Design the body of a windowed liquid cold plate; 30 a year. Datum: middle of the rim bolts, on the heat face, mm.

- Cover: x -208 to 203, y -146 to 142, plus a tab x -182.5 to -117.5 out to y -161. It seals on 2 mm rubber cord.
- M5 bolts enter 9.6 deep. Rim: x ±187.5, y ±132.5, pitch 25 and 26.5, corners (±182, ±127), front pair x -158 and -142 instead of -162.5 and -137.5. Divider: up x -150, bend radius 18.75, along y 13.25 to x 137.5. Islands: y 79.5 from x -150, y -53 from x -112.5, both to 137.5. Clamps cover 10.5 either side of these lines. Bolts along the divider and islands: x -112.5 to 137.5, pitch 25, with -131.25 on the divider and upper island, and -150 on the upper island; up the divider y -106 to -26.5, pitch 26.5, and -5.5.
- Folded aluminium fins, 3.8 high, are brazed in.
- Heaters: M5 screws, 50 grid, 6 x 5, centred.
- Two G1/4 bushes, hexagon 19, at x -167.5 and -132.5 on the tab's front.

Coolant at 2.1 bar, 60 °C. It must drain through the ports.

The fins are brazed in, so I take 6061 plate, milled, brazed, aged, and only then skimmed, grooved and tapped, because the furnace moves it.

It is 22 thick. With the port axis at 11.5, the hexagons' corners clear the heat face by 0.5, and the G1/4 thread keeps 4.9 of metal below and 3.9 above.

The pocket is 4 deep, 0.2 more than the fins. Its floor at 18 lies above the 8 mm port passages, so each passage opens into a well 9 deep, through the front wall, where the plate drains when stood on its tab.

Grooves 2.8 x 1.5 squeeze the cord by 25%. They run 8 from the bolt lines, on the coolant's side, which keeps every bolt dry.

Bolt holes are tapped 13 deep for 9.6 of bolt. Heater holes are tapped 10 deep and drilled 12.5, leaving 5.5 under the pocket. The two sets would meet if they were in line, but their axes are at least 12.8 apart.

The part in FreeCAD (millimetres):

```python
"""Base."""

import FreeCAD as App
import Part
from FreeCAD import Vector
from math import cos, radians

PITCH_X, PITCH_Y = 25, 26.5
RIM_X, RIM_Y = 7.5 * PITCH_X, 5 * PITCH_Y
BEND_R = 0.75 * PITCH_X  # of the bolt line, at the corners and in the arm
ARM_X, ARM_Y = -6 * PITCH_X, 0.5 * PITCH_Y
UPPER_Y, LOWER_Y = 3 * PITCH_Y, -2 * PITCH_Y
ROW_START, ROW_END = -4.5 * PITCH_X, 5.5 * PITCH_X
FOOT_BOLT = 8  # either side of the arm, between the port passages
LEFT, RIGHT, FRONT, BACK = -208, 203, -146, 142
CORNER_R = 1
TAB_W, TAB_Y, TAB_R = 65, -161, 6.5
BASE_T = 22
BOLT_D = 5
TAP_DRILL, TAP_DEPTH, DRILL_DEPTH = 4.2, 13, 15.5
MOUNT_PITCH, MOUNT_COLUMNS, MOUNT_ROWS = 50, 6, 5
MOUNT_THREAD, MOUNT_DEPTH = 10, 12.5
LAND = 10.5  # from a bolt line to the coolant
OPEN_Y = RIM_Y - LAND
CHANNEL_R = 5  # at the foot of the inlet channel
POCKET_R = BEND_R - LAND
POCKET_DEPTH = 4
FLOOR_Z = BASE_T - POCKET_DEPTH
WELL_W, WELL_L, WELL_R, WELL_DEPTH = 2 * POCKET_R, 17, 4.5, 9
GROOVE_W = 2.8
GROOVE_DEPTH = 1.5
SEAL_OFFSET = 2.5  # from the wall to the middle of the groove; no bend is tighter than three cords
PORT_SPACING = 35
INLET_X, OUTLET_X = ARM_X - PORT_SPACING / 2, ARM_X + PORT_SPACING / 2
PORT_Z = 11.5  # the collars' corners stay clear of the heat face
G14_D = 13.157
G14_DRILL = 11.8
PORT_THREAD, PORT_DEPTH, PASSAGE_D, PASSAGE_L = 16, 18.5, 8, 44
POINT = 0.18  # length of a drill's point, in diameters

X, Y, Z = Vector(1, 0, 0), Vector(0, 1, 0), Vector(0, 0, 1)


def row(first, last, pitch):
    return [first + i * pitch for i in range(round((last - first) / pitch) + 1)]


CORNER_IN = round(BEND_R * (1 - cos(radians(45))), 1)
SIDE_ROWS = row(PITCH_Y - RIM_Y, RIM_Y - PITCH_Y, PITCH_Y)
BAR_COLUMNS = row(ROW_START, ROW_END, PITCH_X)
RIM_BOLTS = (
    [(x, RIM_Y) for x in row(PITCH_X - RIM_X, RIM_X - PITCH_X, PITCH_X)]
    + [(x, -RIM_Y) for x in [ARM_X - FOOT_BOLT, ARM_X + FOOT_BOLT, *row(ROW_START, RIM_X - PITCH_X, PITCH_X)]]
    + [(x, y) for x in (-RIM_X, RIM_X) for y in SIDE_ROWS]
    + [(i * (RIM_X - CORNER_IN), j * (RIM_Y - CORNER_IN)) for i in (-1, 1) for j in (-1, 1)]
)
ARM_BOLTS = ([(ARM_X, y) for y in [*SIDE_ROWS[:4], ARM_Y - BEND_R]]
             + [(x, ARM_Y) for x in [ARM_X + BEND_R, *BAR_COLUMNS]])
UPPER_BOLTS = [(x, UPPER_Y) for x in [ARM_X, ARM_X + BEND_R, *BAR_COLUMNS]]
LOWER_BOLTS = [(x, LOWER_Y) for x in BAR_COLUMNS]
BOLTS = ARM_BOLTS + UPPER_BOLTS + LOWER_BOLTS + RIM_BOLTS


def upright_edges(shape):
    return [edge for edge in shape.Edges if edge.BoundBox.ZLength > 1]


def plate():
    """The plate with its port tab."""
    tab_left, tab_right = ARM_X - TAB_W / 2, ARM_X + TAB_W / 2
    outline = [(LEFT, FRONT), (tab_left, FRONT), (tab_left, TAB_Y), (tab_right, TAB_Y),
               (tab_right, FRONT), (RIGHT, FRONT), (RIGHT, BACK), (LEFT, BACK), (LEFT, FRONT)]
    solid = Part.Face(Part.makePolygon([Vector(x, y, 0) for x, y in outline])).extrude(Z * BASE_T)

    def is_outer(edge):
        middle = edge.CenterOfMass
        return min(middle.x - LEFT, RIGHT - middle.x, middle.y - TAB_Y) < 0.01

    solid = solid.makeFillet(TAB_R, [e for e in upright_edges(solid) if not is_outer(e)])
    return solid.makeFillet(CORNER_R, [e for e in upright_edges(solid) if is_outer(e)])


def opening(land=LAND):
    """A rounded rectangle less the L-shaped divider, so far inside the bolt lines."""
    x, y = RIM_X - land, RIM_Y - land
    points = [Vector(*p, BASE_T) for p in [
        (ROW_END, ARM_Y + land), (ARM_X - land, ARM_Y + land), (ARM_X - land, -y), (-x, -y),
        (-x, y), (x, y), (x, -y), (ARM_X + land, -y), (ARM_X + land, ARM_Y - land),
        (ROW_END, ARM_Y - land)]]
    radii = [BEND_R + land] + [r + LAND - land for r in [CHANNEL_R] + [POCKET_R] * 6]
    edges = []
    last = points[0]
    for before, corner, after, r in zip(points, points[1:], points[2:], radii):
        back = (before - corner).normalize() * r
        ahead = (after - corner).normalize() * r
        start, end = corner + back, corner + ahead
        middle = corner + (back + ahead) * (1 - cos(radians(45)))
        edges += [Part.LineSegment(last, start).toShape(), Part.Arc(start, middle, end).toShape()]
        last = end
    edges += [
        Part.LineSegment(last, points[-1]).toShape(),
        Part.Arc(points[-1], Vector(ROW_END + land, ARM_Y, BASE_T), points[0]).toShape(),
    ]
    return Part.Wire(edges)


def slot(x0, x1, y, r):
    """A slot's outline on the top face, its ends centred on x0 and x1."""
    a, b = Vector(x0, y - r, BASE_T), Vector(x1, y - r, BASE_T)
    c, d = Vector(x1, y + r, BASE_T), Vector(x0, y + r, BASE_T)
    return Part.Wire([
        Part.LineSegment(a, b).toShape(),
        Part.Arc(b, Vector(x1 + r, y, BASE_T), c).toShape(),
        Part.LineSegment(c, d).toShape(),
        Part.Arc(d, Vector(x0 - r, y, BASE_T), a).toShape(),
    ])


def pocket(depth, land=LAND):
    """The coolant space."""
    space = Part.Face(opening(land)).extrude(Z * -depth)
    islands = []
    for bolts in (UPPER_BOLTS, LOWER_BOLTS):  # islands under the bars
        (x0, y), (x1, _) = bolts[0], bolts[-1]
        islands.append(Part.Face(slot(x0, x1, y, land)).extrude(Z * -depth))
    return space.cut(islands)


def wells():
    """The pits at the foot of the two channels."""
    space = Part.Face(opening()).extrude(Z * (-POCKET_DEPTH - WELL_DEPTH))
    pits = []
    for side in (-1, 1):
        corner = Vector(ARM_X + side * BEND_R - WELL_W / 2, -OPEN_Y, FLOOR_Z - WELL_DEPTH)
        pit = Part.makeBox(WELL_W, WELL_L, WELL_DEPTH, corner)
        pits.append(pit.makeFillet(WELL_R, upright_edges(pit)).common(space))
    return pits


def tapped_hole(position, direction, drill_d, thread_d, thread_depth, drill_depth):
    """A threaded bore with the drilled hole running on below it."""
    thread = Part.makeCylinder(thread_d / 2, thread_depth, position, direction)
    return thread.fuse(Part.makeCylinder(drill_d / 2, drill_depth, position, direction))


seal_grooves = pocket(GROOVE_DEPTH, LAND - SEAL_OFFSET - GROOVE_W / 2).cut(
    pocket(GROOVE_DEPTH, LAND - SEAL_OFFSET + GROOVE_W / 2))

base = plate().cut(seal_grooves).cut(pocket(POCKET_DEPTH))
for well in wells():
    base = base.cut(well)
base = base.removeSplitter()

base = base.cut([
    tapped_hole(Vector(x, y, BASE_T), -Z, TAP_DRILL, BOLT_D, TAP_DEPTH, DRILL_DEPTH)
    for x, y in BOLTS
])
base = base.cut([
    tapped_hole(
        Vector((i - (MOUNT_COLUMNS - 1) / 2) * MOUNT_PITCH, (j - (MOUNT_ROWS - 1) / 2) * MOUNT_PITCH, 0),
        Z, TAP_DRILL, BOLT_D, MOUNT_THREAD, MOUNT_DEPTH)
    for i in range(MOUNT_COLUMNS) for j in range(MOUNT_ROWS)
])
base = base.cut([
    tapped_hole(Vector(x, TAB_Y, PORT_Z), Y, G14_DRILL, G14_D, PORT_THREAD, PORT_DEPTH)
    for x in (INLET_X, OUTLET_X)
])

passage = Part.makeCylinder(PASSAGE_D / 2, PASSAGE_L, Vector(0, 0, 0), Y).fuse(
    Part.makeCone(PASSAGE_D / 2, 0, POINT * PASSAGE_D, Y * PASSAGE_L, Y))
for port_x in (INLET_X, OUTLET_X):
    base = base.cut(passage.translated(Vector(port_x, TAB_Y, PORT_Z)))

result = base
Part.show(result)
```
